At each end of a serving robot, a bridge carries two swivel casters and two posts of the upper chassis above a floor plate; 6,000 are needed a year. Measured from the bridge's centre, with y toward the robot's end, the casters' 60 mm square plates bolt up from below at x ±150 with M5 holes 46 mm apart, their faces 53 mm above the floor plate, which has M5 threads at x ±52, y ±55; the M6 posts stand on top at x ±193, y −25, and M4 screws come from above at x ±90, y 21 and x ±50, y 7 and 25. One caster may push up with 345 N, each sweeps a radius of 35 mm in the top 15 mm and 55 mm below, and the housing's inside corners have a radius of 84 mm about x ±144, y −27.

The load sits far outboard of any place for a leg, because the casters need their sweep. I make the bridge from one piece of 2.5 mm S235, laser cut, bent and zinc plated, with no tool to pay for.

Two legs 140 mm wide stand in the middle, and their feet turn outward to the floor plate's threads. They end at x ±70, well clear of the sweep at x 95. From there the top reaches out 80 mm to the caster: 345 N × 80 mm = 28 N·m. A flat strip 84 mm wide would see about 315 MPa and yield. Lips along both edges, 17 mm deep overall, bring that down to about 70 MPa. They stand at y ±39.5, outside the caster's upper sweep.

Clinch nuts give the M5 and M4 threads, since the sheet is too thin to tap. The top is 404 mm long, with corners of radius 12 that clear the housing.

The part in CadQuery (millimetres):

```python
"""Caster bridge."""

import cadquery as cq

CLEAR = {3: 3.4, 3.5: 4, 4: 4.5, 5: 5.5, 6: 6.6}  # ISO 273 clearance holes
CLINCH_HOLE = {3: 4.2, 4: 5.4, 5: 6.4, 6: 8.7}  # self-clinching nuts and standoffs
SKIRT_SCREWS = [(x, y) for x in (-90, 90) for y in (-196, 196)]
PLATE_T = 2.5
FLOOR_Z = 33
BRIDGE_Z = 86
BRIDGE_L, BRIDGE_W, BRIDGE_LIP_L, BRIDGE_LEG_L, BRIDGE_LIP, BRIDGE_FOOT = 404, 84, 364, 140, 12, 19
BRIDGE_SCREW_X, BRIDGE_SCREW_OUT = 52, 13
CASTER_X = 150
CASTER_Y = 175
CASTER_HOLES = 46
POSTS = [(x, y) for x in (-193, 193) for y in (-150, 150)]
BRACKET_SCREWS = [(x, y) for x in (-50, 50) for y in (182, 200)]  # on each bridge


def both_sides(half):
    return [*half, *((-corner[0], *corner[1:]) for corner in reversed(half))]


def square_of(pitch, at=(0, 0)):
    return [(at[0] + u * pitch / 2, at[1] + v * pitch / 2) for u in (-1, 1) for v in (-1, 1)]


t = PLATE_T
leg = BRIDGE_Z - FLOOR_Z - 3 * t
wall_y = BRIDGE_W / 2  # outer face of the wall

plate = (
    cq.Workplane("XY")
    .rect(BRIDGE_L, BRIDGE_W - 4 * t)
    .extrude(t)
    .edges("|Z")
    .fillet(12)
    .faces(">Z")
    .workplane(origin=(0, 0, 0))
    .pushPoints(both_sides(square_of(CASTER_HOLES, (CASTER_X, 0))))
    .hole(CLINCH_HOLE[5])
)
for points, d in ((POSTS, CLEAR[6]), (SKIRT_SCREWS + BRACKET_SCREWS, CLINCH_HOLE[4])):
    plate = (
        plate.faces(">Z")
        .workplane(origin=(0, 0, 0))
        .pushPoints([(x, y - CASTER_Y) for x, y in points if y > 0])
        .hole(d)
    )

# bends of inside radius t
lip_bend = (
    cq.Workplane("XZ", origin=(0, wall_y - 2 * t, t / 2))
    .rect(BRIDGE_LIP_L, t)
    .revolve(90, (0, -1.5 * t), (-1, -1.5 * t))
)
foot_bend = (
    cq.Workplane("XY", origin=(0, wall_y - t / 2, -t - leg))
    .rect(BRIDGE_LEG_L, t)
    .revolve(90, (0, 1.5 * t), (1, 1.5 * t))
)

wall = (
    cq.Workplane("XZ", origin=(0, wall_y, -t))
    .polyline(both_sides([
        (BRIDGE_LIP_L / 2, 0),
        (BRIDGE_LIP_L / 2, -BRIDGE_LIP),
        (BRIDGE_LEG_L / 2, -BRIDGE_LIP),
        (BRIDGE_LEG_L / 2, -leg),
    ]))
    .close()
    .extrude(t)
    .edges("|Y").edges(">>Z[1]").edges("<<X[1] or >>X[1]")
    .fillet(10)
    .edges("|Y").edges("<X or >X").edges("<Z")
    .fillet(4)
)

foot_y = wall_y + t
foot = (
    cq.Workplane("XY", origin=(0, foot_y + BRIDGE_FOOT / 2, -leg - 3 * t))
    .rect(BRIDGE_LEG_L, BRIDGE_FOOT)
    .extrude(t)
    .edges("|Z and >Y")
    .fillet(4)
    .faces(">Z")
    .workplane(origin=(0, foot_y, 0))
    .pushPoints(both_sides([(BRIDGE_SCREW_X, BRIDGE_SCREW_OUT - t)]))
    .hole(CLEAR[5])
)

side = wall.union(lip_bend).union(foot_bend).union(foot)
result = plate.union(side).union(side.mirror("XZ"))
```
